A prosthetic hand plugs into its forearm at a quick-release wrist, and this is the forearm's half. Heights run along the wrist axis from the wrist's origin, minus toward the elbow. The hand's plug is 39.92 mm across, reaches to -18 and rests a shoulder, 44 mm across, at -1.5. Its twelve 3 mm balls sit on a 38 mm circle at -11.5 and stand out to 41 mm; four 4 mm spring balls at -4.75, 90 degrees apart, press outward with 30 N each. The part sits in a ring of 46 mm bore whose top is at -3.5, held by radial screws: three M2.5 at -8 and one M3 at -10.5, 90 degrees apart. A connector disc, 41.06 x 2 mm, is pressed in from below up to -18.5 and kept by a 0.8 mm snap ring. The hand must turn by hand in steps, hold against 2 N·m, and bear 152 N of pull and 500 N of push. 150 a year, dry use.

The balls stand only 0.5 mm into the wall, so they bear on the edge of their groove. That edge decides the material: 420 stainless, turned, then hardened to 48 HRC and ground. The groove is 2.3 mm wide where the balls measure 2.24 mm, which leaves 0.06 mm of axial play.

Twenty flutes of 3 mm give steps of 18 degrees, and as 20 divides by four, all spring balls click together. Each ball sits on the flute's edges at 49 degrees: 4 x 30 N x 1.13 x 18.6 mm is about 2.5 N·m. The flutes end at -6.5 and the groove starts at -10.35, so the M2.5 threads pass between them. The M3 thread, from -9 to -12, does not: it breaks into the groove and takes 3 mm out of the upper edge, which bears the pull. Where a ball stands over this gap, the other eleven carry 152 N / 11 = 14 N each. The M3 screw ends 21 mm from the axis, 0.5 mm clear of the balls.

A 52.5 mm rim rests on the ring and takes the push. The lower bore is 41 mm, which leaves a 0.5 mm shoulder for the disc, with the snap ring's groove below.

The model, in build123d:

```python
"""Wrist cup. The arm's half of the coupling: the balls of the plug lock in its groove, and its plungers click into the flutes of the mouth."""

import cmath
import math
from build123d import *

WRIST_TURN = -24
RUN = 0.04
LEAD_IN = 0.3
PLUG_D = 40
PLUG_BORE = 35
CUP_TOP, CUP_D, CUP_RIM_D, CUP_FLOOR, CUP_END, SOCKET_TOP = -1.5, 46, 52.5, -18.5, -23, -3.5
BALL_D = 3
BALL_Z = -11.5
FLUTES = 20
FLUTE_D = 3
FLUTE_END = -6.5
INDEX_AT = [-9, 81, 171, 261]
GROOVE_W = 2
GROOVE_DEPTH = 1.2
BALL_RACE_W = 2.3
STUD_AT = -85
STUD_Z = -10.5
STUD_THREAD = 3
STUD_SEAT_R = 26
RING_SCREW_Z = -8
RING_SCREWS = [STUD_AT + 90 * k for k in (-1, 1, 2)]
COAX_DISC_D = 41
COAX_DISC_T = 2
CLIP_GROOVE = 42.6
UP = (Align.CENTER, Align.CENTER, Align.MIN)
CUT = Mode.SUBTRACT
BALL_R = (PLUG_BORE + BALL_D) / 2
BALL_RACE_D = 2 * BALL_R + BALL_D + 0.4


def turned(point, angle, about=(0, 0)):
    """A point of a link whose pivot lies at about, turned by angle."""
    p = complex(*point) * cmath.rect(1, math.radians(angle)) + complex(*about)
    return p.real, p.imag


FLUTE_PLACES = [turned((PLUG_D / 2, 0), WRIST_TURN + INDEX_AT[0] + 360 * k / FLUTES) for k in range(FLUTES)]


def lathe_piece(profile):
    """A piece turned from diameters and heights."""
    with BuildPart() as piece:
        with BuildSketch(Plane.XZ):
            with BuildLine():
                Polyline([(d / 2, z) for d, z in profile], close=True)
            make_face()
        revolve(axis=Axis.Z)
    return piece.part


def radial(angle, radius, z):
    """A place on a cylinder about z, pointing outward."""
    return Rot(0, 0, angle) * Pos(radius, 0, z) * Rot(0, 90, 0)


STUD_SEAT = radial(STUD_AT, STUD_SEAT_R, STUD_Z)


def groove(d, z, width=GROOVE_W, depth=GROOVE_DEPTH):
    """Four corners of a square groove in a diameter, from above."""
    return [(d, z + width / 2), (d - 2 * depth, z + width / 2), (d - 2 * depth, z - width / 2), (d, z - width / 2)]


d = CUP_D - RUN
with BuildPart() as cup:
    add(lathe_piece([(COAX_DISC_D, CUP_END), (d - 2 * LEAD_IN, CUP_END), (d, CUP_END + LEAD_IN), (d, SOCKET_TOP), (CUP_RIM_D, SOCKET_TOP), (CUP_RIM_D, CUP_TOP - 0.5), (CUP_RIM_D - 1, CUP_TOP),
                     (PLUG_D + 1, CUP_TOP), (PLUG_D, CUP_TOP - 1), *groove(PLUG_D, BALL_Z, BALL_RACE_W, (PLUG_D - BALL_RACE_D) / 2), (PLUG_D, CUP_FLOOR), (COAX_DISC_D, CUP_FLOOR),
                     *groove(COAX_DISC_D, CUP_FLOOR - COAX_DISC_T - 0.5, 1, (COAX_DISC_D - CLIP_GROOVE) / 2)]))
    with Locations([radial(a, CUP_D / 2, RING_SCREW_Z) for a in RING_SCREWS]):
        Cylinder(1.25, 8, mode=CUT)
    with Locations(STUD_SEAT):
        Cylinder(STUD_THREAD / 2, 16, mode=CUT)
    with Locations([(x, y, FLUTE_END) for x, y in FLUTE_PLACES]):
        Cylinder(FLUTE_D / 2, 8, align=UP, mode=CUT)

result = cup.part
```
